Two fitters lift a 57 kg circuit breaker by a grip on each side wall. Design that grip; one shape should serve both sides.

Sizes count from the point midway between the two threads in the wall.

- Wall: flat and upright, reaching at least 60 mm to each side, 20 mm down and 17 mm up. It has two M5 threads, 52 mm to each side.
- Bearing lugs further down the same wall stand out 20 mm. The breaker's room ends 45 mm from the wall.
- The fingers of one hand enter from below.
- Load: if one fitter lets go, the whole weight, 560 N upward, hangs on one grip, about 10 mm out from the wall.
- The screws must be reachable with a straight screwdriver from outside.
- Indoor switchrooms. The material must not spread a fire.
- 8,000 a year.

One grip may have to carry 560 N, so I make it a box round the fingers, open below. Glass-filled polyamide is stiff enough for that. It must be a flame-retardant grade, PA6-GF30 V-0, as the plain one burns on. Injection moulding forms the finger room and screw pockets in one shot.

- The finger room is 89 mm long, 30 mm deep and 34.5 mm high. Its 2.5 mm roof takes the pull, held by the front and back walls. Pressed along its middle, it bends with at most 6 × (560/89 × 30/4)/2.5² ≈ 45 MPa; the moist material bears about 80 MPa.
- A large man's fingers are about 20 mm thick at the middle joint. A grip level with the lugs would leave them a room only 15 mm deep: just their tips would go in, and half of 57 kg could slip off them. So the room is 30 mm deep, and the grip stands out 35 mm.
- At 10 mm from the wall the load also tips the grip. About its top edge, 17 mm above the screws, that gives 560 × 10/17 ≈ 330 N, or 165 N a screw. In the middle of this room the load lies about 17.5 mm out: 560 × 17.5/17 ≈ 576 N, or 288 N a screw, which an M5 screw still bears easily.
- A central pull puts 280 N on each screw hole: 280/(5 × 2.4) ≈ 23 MPa in the back wall.
- The screw pockets are open at the ends, where the heads go in. A slot in the front lets the screwdriver through.
- At 35 mm it passes the lugs by 15 mm, but stays 10 mm inside the breaker's room.
- Both ends are alike, so one mould serves both sides.

The model, in build123d:

```python
"""Carrying grip."""

import math
from functools import cache
from build123d import *

SIDES = (-1, 1)  # right, left
DRAFT = 0.5
GRIP_OUT = 35  # from the wall; it leaves the fingers a room 30 deep
GRIP_X, GRIP_Z, GRIP_WALL, GRIP_POCKET = (155, 275), (285, 322), 2.5, 14
GRIP_SCREWS = ((163, 305), (267, 305))


def about(middle, size):
    return middle - size / 2, middle + size / 2


def polar(centre, radius, angle):
    return centre[0] + radius * math.cos(math.radians(angle)), centre[1] + radius * math.sin(math.radians(angle))


def heading(a, b):
    return math.degrees(math.atan2(b[1] - a[1], b[0] - a[0]))


CUT = Mode.SUBTRACT
X, Y, Z = Vector(1, 0, 0), Vector(0, 1, 0), Vector(0, 0, 1)


def belt(*discs):
    """The outline drawn tight, anticlockwise, round (centre, radius) discs; a negative radius is a hollow, none a corner."""
    runs = []
    for (a, ra), (b, rb) in zip(discs, discs[1:] + discs[:1]):
        out = heading(a, b) - 90 + math.degrees(math.asin(max(-1, min(1, round((ra - rb) / math.dist(a, b), 12)))))
        runs.append((polar(a, ra, out), polar(b, rb, out), out))
    edges = []
    for (centre, r), (_, arrive, before), (leave, reach, after) in zip(discs, runs[-1:] + runs, runs):
        if r:
            turn = (after - before) % 360 if r > 0 else -((before - after) % 360)
            edges.append(Edge.make_three_point_arc(arrive, polar(centre, r, before + turn / 2), leave))
        if math.dist(leave, reach) > 1e-5:
            edges.append(Edge.make_line(leave, reach))
    return Face(Wire(edges))


def drawn(face, way, draft):
    """A face extruded along a vector, with draft on its walls."""
    solid = Solid.extrude(face, way)
    walls = [wall for wall in solid.faces() if abs(wall.normal_at().dot(way)) < 1e-4]
    return solid.draft(walls, Plane(face.center(), z_dir=way), draft) if draft else solid


def block(x, y, z, pull="z", draft=0.0, r=0.0, mode=Mode.ADD):
    """A block between pairs of coordinates. Along pull it tapers from the first to the second; r rounds the edges that run that way."""
    spans, k = (x, y, z), "xyz".index(pull)
    way = (X, Y, Z)[k] * (spans[k][1] - spans[k][0])
    root = Plane([s[0] if i == k else sum(s) / 2 for i, s in enumerate(spans)], x_dir=(X, Y, Z)[k - 2], z_dir=way)
    face = Face.make_rect(*(abs(s[1] - s[0]) for s in (spans[k - 2], spans[k - 1])))
    face = root * (face.fillet_2d(r, face.vertices()) if r else face)
    add(drawn(face, way, draft), mode=mode)


def rods(d, axis, span, *centres, draft=0.0, mode=Mode.ADD):
    """Round bosses or holes along an axis; centres give the two other coordinates. They taper from the span's first end."""
    k, length = "xyz".index(axis), abs(span[1] - span[0])
    roots = [Plane((*c[:k], span[0], *c[k:]), z_dir=(X, Y, Z)[k] * (span[1] - span[0])) for c in centres]
    tip = d / 2 - length * math.tan(math.radians(draft))
    add([Solid.make_cone(d / 2, tip, length, p) if draft else Solid.make_cylinder(d / 2, length, p) for p in roots], mode=mode)


def prism(face, axis, span, mode=Mode.ADD, draft=0.0):
    """An outline in the two other coordinates, extruded along the axis. It tapers from the span's first end."""
    k = "xyz".index(axis)
    plane = (Plane.YZ.offset(span[0]), Plane.XZ.offset(-span[0]), Plane.XY.offset(span[0]))[k]
    add(drawn(plane * face, (X, Y, Z)[k] * (span[1] - span[0]), draft), mode=mode)


def roots(part, axis=None, *levels):
    """The edges in a moulding's inside corners; with an axis, only those that lie at these levels along it."""
    sides = {}
    for face in part.faces():
        for edge in face.edges():
            if axis is None or any(all(abs(tuple(edge @ at)["xyz".index(axis)] - level) < 1e-3 for at in (0, 0.5)) for level in levels):
                sides.setdefault(edge, []).append(face.normal_at(edge @ 0.5))
    return [edge for edge, normals in sides.items() if normals[0].cross(normals[-1]).dot(edge % 0.5) < -0.5]


@cache
def make_carrying_grip():
    """x and y count from the point midway between the threads, y outward from the wall; the threads lie at z = 305. The fingers enter from below."""
    half, out = (GRIP_X[1] - GRIP_X[0]) / 2, GRIP_OUT
    x, z = (GRIP_SCREWS[1][0] - GRIP_SCREWS[0][0]) / 2, GRIP_SCREWS[0][1]
    inside, roof, pocket, web = (GRIP_WALL, out - GRIP_WALL), GRIP_Z[1] - GRIP_WALL, half - GRIP_POCKET, 0.6 * GRIP_WALL
    with BuildPart() as grip:
        block((-half, half), (-5, out), GRIP_Z, "z", DRAFT, 1.5)
        fillet(grip.edges().group_by(Axis.Z)[-1], 1)
        split(bisect_by=Plane.XZ, keep=Keep.BOTTOM)
        block(about(0, 2 * (pocket - web)), inside, (GRIP_Z[0], roof), "z", DRAFT, 1.2, CUT)
        for s in SIDES:
            block((s * half, s * pocket), (inside[0] - 0.1, inside[1]), (z - 7, roof), "x", DRAFT, 1, CUT)  # the screw's pocket
            block((s * (half - GRIP_WALL), s * pocket), inside, (GRIP_Z[0], z - 7 - web), "z", DRAFT, 1, CUT)
        fillet(roots(grip.part), 0.7)
        for s in SIDES:
            prism(belt(((s * (x - 1), z), 4.2), ((s * (half + 5), z), 4.4)), "y", (out - 4, out), CUT)
            rods(5.5, "y", (0, 3), (s * x, z), mode=CUT)
    return grip.part


result = make_carrying_grip()
```
